Design the shaft that carries a gauge's pointer and is driven by a toothed sector.

- Datum: front face of the back plate, z = 0, positive towards the dial.
- Bearings: 2.2 mm holes in two 1 mm plates; the front plate starts at z = 7.6.
- Sector: 176 teeth in the full circle, module 0.3, 20°, profile shift -0.4. It is 1 mm thick, from z = 4.87 to 5.87, with its axis 28.05 mm away.
- Ratio: 16 to 1.
- Hairspring collet: 2.7 mm bore, 1 mm thick, pressed on from the back to lie from z = 1.77 to 2.77.
- Pointer hub: bore tapers 1:20 to 2.0 mm at its front end, z = 14.3; the hub is 1.9 mm long. It must come off for resetting.
- Torque: up to 0.07 N mm, in glycol.
- Yearly need: 20,000.

A ratio of 16 against 176 teeth means 11 teeth on the pinion. So few would be undercut, so the profile is shifted by +0.4, above the 0.36 needed. This also cancels the sector's shift and keeps the 28.05 mm centre distance.

The shaft is turned from free-cutting C360 in one chucking, so pivots, seat and taper run true, and the teeth are then hobbed. The tooth root is 2.79 mm across. The steps on either side are 2.73 mm or less, so the hob runs out freely.

The pivots are 2.15 mm. Their shoulders stand 7.4 mm apart between plates 7.6 mm apart, which gives 0.2 mm of end play. The collet slides over a 2.68 mm pilot, presses onto 2.73 mm and stops against the pinion.

The front end tapers 1:20 over 2.6 mm to 2.02 mm. The hub wedges on, yet can be lifted off.

CAD program (FreeCAD, mm):

```python
"""Spindle. Its back end is at z = 0, 1.5 behind the brief's datum.

The constants named _Z count from the back of the case, 18.4 behind that datum.
"""

import FreeCAD as App
import Part
from FreeCAD import Vector
from math import acos, cos, degrees, pi, radians, sin, tan

CASE_T = 0.6
RECESS = 3
BLOCK_H = 26
STEM_Z = CASE_T + RECESS + BLOCK_H / 2
DIAL_Z = STEM_Z + BLOCK_H / 2
LEDGE = 3.6
TUBE_Z = 5.3
COIL_A = 875
PITCH = 7.6
TIP_Z = TUBE_Z + PITCH * COIL_A / 360
MODULE = 0.3
PINION_TEETH = 11
SHIFT = 0.4
BACKLASH = 0.03
PRESSURE_A = 20
SECTOR_T = 1
PLATE_T = 1
PILLAR_L = 7.6
PIVOT_D = 2.15
END_PLAY = 0.2
TIGHT = 0.03
PILOT_PLAY = 0.02
SHAFT_EDGE = 0.3
SEAT_D = 2.7
PINION_L = 3.6
STAKE_H = 0.5
COLLET_T = 1
FRONT_Z = DIAL_Z - LEDGE
BACK_Z = FRONT_Z - PILLAR_L
SECTOR_Z = TIP_Z - SECTOR_T / 2
PINION_Z = SECTOR_Z + SECTOR_T + 0.5 - PINION_L
HUB_BORE = 2
TAPER, TAPER_GRIP = 1 / 20, 0.02  # the hub is tapped onto the spindle's end, and lifted off to set the zero again
POINTER_T = 0.4
POINTER_Z = 31.8


def polar(r, angle):
    return Vector(r * cos(radians(angle)), r * sin(radians(angle)), 0)


def tip_radius(teeth, shift):
    return MODULE * (teeth / 2 + 1 + shift)


def spline(points):
    curve = Part.BSplineCurve()
    curve.interpolate(points)
    return curve.toShape()


def tooth_gap(teeth, shift):
    """The space between two involute teeth, about +x."""
    alpha, tip = radians(PRESSURE_A), tip_radius(teeth, shift)
    base, root = MODULE * teeth / 2 * cos(alpha), tip - 2.25 * MODULE
    half = (pi / 2 - 2 * shift * tan(alpha) + BACKLASH / MODULE) / teeth - tan(alpha) + alpha
    low = max(base, root + 0.05)
    radii = [low + (tip + 0.02 - low) * i / 5 for i in range(6)]
    flank = [polar(r, degrees(half + tan(acos(base / r)) - acos(base / r))) for r in radii]
    mirrored = [Vector(p.x, -p.y, 0) for p in flank]
    out = Vector(MODULE, 0, 0)
    outside = Part.makePolygon([
        mirrored[-1], mirrored[-1] + out, Vector(tip + MODULE, 0, 0), flank[-1] + out, flank[-1]])
    bottom = Part.makePolygon([
        flank[0], flank[0] * (root / low), Vector(root, 0, 0), mirrored[0] * (root / low), mirrored[0]])
    return Part.Face(Part.Wire([spline(mirrored), outside, spline(flank[::-1]), bottom]))


SHAFT_Z, SPINDLE_END = BACK_Z - PLATE_T - 0.5, POINTER_Z + POINTER_T + STAKE_H
TAPER_END_D = HUB_BORE + TAPER_GRIP
TAPER_L = (PIVOT_D - TAPER_END_D) / TAPER
SPINDLE_STEPS = [(d, z - SHAFT_Z) for d, z in (
    (PIVOT_D, BACK_Z + END_PLAY / 2), (SEAT_D - PILOT_PLAY, PINION_Z - COLLET_T), (SEAT_D + TIGHT, PINION_Z),
    (2 * tip_radius(PINION_TEETH, SHIFT), PINION_Z + PINION_L), (SEAT_D, FRONT_Z - END_PLAY / 2), (PIVOT_D, SPINDLE_END))]

# half section as (radius, height), with the edge at the foot and the taper at the end
length = SPINDLE_END - SHAFT_Z
section = [(0, 0), (PIVOT_D / 2 - SHAFT_EDGE, 0), (PIVOT_D / 2, SHAFT_EDGE)]
for (d, top), (next_d, _) in zip(SPINDLE_STEPS, SPINDLE_STEPS[1:]):
    section += [(d / 2, top), (next_d / 2, top)]
section += [(PIVOT_D / 2, length - TAPER_L), (TAPER_END_D / 2, length), (0, length), (0, 0)]

# drawn on -x, where the pinion has a gap, so the seam splits no tooth
profile = Part.Face(Part.makePolygon([Vector(-r, 0, z) for r, z in section]))
spindle = profile.revolve(Vector(0, 0, 0), Vector(0, 0, 1), 360)

gap = tooth_gap(PINION_TEETH, SHIFT).extrude(Vector(0, 0, PINION_L))
gap.translate(Vector(0, 0, PINION_Z - SHAFT_Z))
gaps = [gap.rotated(Vector(0, 0, 0), Vector(0, 0, 1), (i + 0.5) * 360 / PINION_TEETH) for i in range(PINION_TEETH)]

result = spindle.cut(gaps)
Part.show(result)
```
